- In an enclosed generator set, a slotted guard keeps fingers off the belt-driven radiator fan. Its face is in two halves, upper and lower. Design the piece that closes one half round the fan's turning hub and joins the inner ends of its ribs.
- Datum: the fan's axis and the face's engine side.
- Face: 3 thick, behind the datum, with an eye of 67 radius.
- Three ribs, 3 thick, stand 25 forward of the face at -45°, 0° and 45° from the half's middle. They end at 70 radius.
- Two flanges, also 3 thick but 30 forward, start at 70 radius. They meet the other half's flanges on the split plane.
- Hub: 80 across, 2,077 rpm. The belt guard's flat front lies 37 forward of the datum. Both shake about 3 each way with the engine.
- Gaps toward the hub: 8 at most, with the hub at least 20 behind.
- A half must come off sideways with the hub in place.
- Push on the guard: 100 N. Warm, damp air. 2,400 a year.

The hub stays in place when the guard comes off, so a closed ring would be trapped. I make half a collar: its opening is about 134 wide and passes the 80 hub.

It is a strip of S235, 3 thick, laser cut about 214 x 33 and rolled to 67 inside and 70 outside. That puts it flush with the face's eye and against the ends of ribs and flanges. At 33 wide it can be welded to them over their full height, so a push on one rib is shared by the others. The 3 matches the sheet it is welded to. Powder coating follows welding.

The arc is 179°, not 180°. Each end stops about 0.6 short of the split plane, so the flanges meet first.

The hub is 67 - 40 = 27 away, or 24 when it shakes. In front, 37 - 33 = 4 stays open to the belt guard at rest, and about 1 to 7 in motion. So the two don't touch, and the limit of 8 is met, with about 1 to spare either way. That is why the strip stands 3 past the flanges: flush with them at 30, it would leave 7 at rest but about 10 in motion, 2 too many.

CAD program (FreeCAD, mm):

```python
"""Hub sleeve."""

import math

import FreeCAD as App
import Part
from FreeCAD import Vector

X = Vector(1, 0, 0)
GUARD_T = 3
GUARD_EYE_R = 70
SLEEVE_W = 33  # 3 past the flanges: keeps the gap to the belt guard under 8 as the engine shakes


def sector(r0, r1, start, arc):
    def point(r, angle):
        a = math.radians(angle)
        return Vector(0, r * math.cos(a), r * math.sin(a))

    mid, end = start + arc / 2, start + arc
    inner = Part.Arc(point(r0, start), point(r0, mid), point(r0, end))
    outer = Part.Arc(point(r1, end), point(r1, mid), point(r1, start))
    edges = [
        inner.toShape(),
        Part.makeLine(point(r0, end), point(r1, end)),
        outer.toShape(),
        Part.makeLine(point(r1, start), point(r0, start)),
    ]
    return Part.Face(Part.Wire(edges))


result = sector(GUARD_EYE_R - GUARD_T, GUARD_EYE_R, -89.5, 179).extrude(X * -SLEEVE_W)
Part.show(result)
```
